The hollow upper arm of a robot is open at its shoulder end, where a cable harness enters on the joint's axis. The opening needs a closure that turns with the arm, through 225°, round a fixed bush.

All sizes are from the joint's axis and the arm's milled seat:
- Seat: a flat ring, 140 mm inside and 192 outside, with six M5 threads on a 168 mm circle, the first at 30° from the arm's length. A rubber gasket, 0.8 mm thick when clamped, lies on it.
- Fixed bush: 39 mm outside, passing through the closure.
- A V-ring on the bush, 49 mm across its lip, needs a flat running face 3.5 to 4.5 mm above the seat.
- A fixed bridge plate lies 11 mm above the seat. The tips of two M6 screws stand 1 mm out of it towards the arm, 81 mm from the axis, so the M5 screws' heads pass under them.

Coolant mist must stay out (IP54). We build 300 a year.

This is a flat closure that must also give a seal its running face, so one disc of S235 sheet does both jobs. It is laser cut, tumbled to take off the sharp edges, and painted against rust.

The sheet is 3.04 mm thick. On the 0.8 mm gasket its outer face stands 3.84 mm above the seat, within the V-ring's range, and 6.2 mm remain below the screw tips in the bridge plate for the screw heads.

The middle hole is 42 mm. That clears the 39 mm bush by 1.5 mm all round, and still leaves a 3.5 mm wide track under the 49 mm lip. The outside is 190 mm, so the lid stays 1 mm inside the seat's rim. Six 5.5 mm holes on the 168 mm circle leave about 8 mm of metal to the rim.

The part in FreeCAD (millimetres):

```python
"""Hub lid. z = 0 is its underside, which lies on the gasket, 0.8 mm above the arm's seat; z points outward, and x along the arm."""

import math
import FreeCAD as App
import Part
from FreeCAD import Vector

CLEAR = {3: 3.4, 4: 4.5, 5: 5.5, 6: 6.6, 8: 9, 10: 11}
LID_HOLE = 42
LID = 3.04
HUB_LID = (190, (168, 6, 5))


def polar(radius, degrees):
    return Vector(radius * math.cos(math.radians(degrees)), radius * math.sin(math.radians(degrees)), 0)


def ring(circle, count, start=0.0):
    return [polar(circle / 2, start + 360 * k / count) for k in range(count)]


def blank(d, thickness, holes):
    """holes: (diameter, places)."""
    plate = Part.makeCylinder(d / 2, thickness)
    return plate.cut([Part.makeCylinder(hole / 2, thickness, p) for hole, places in holes for p in places])


def lid(d, screws):
    return blank(d, LID, [(LID_HOLE, [Vector(0, 0, 0)]), (CLEAR[screws[2]], ring(*screws[:2], 30))])


def make_hub_lid():
    return lid(*HUB_LID)


result = make_hub_lid()
Part.show(result)
```
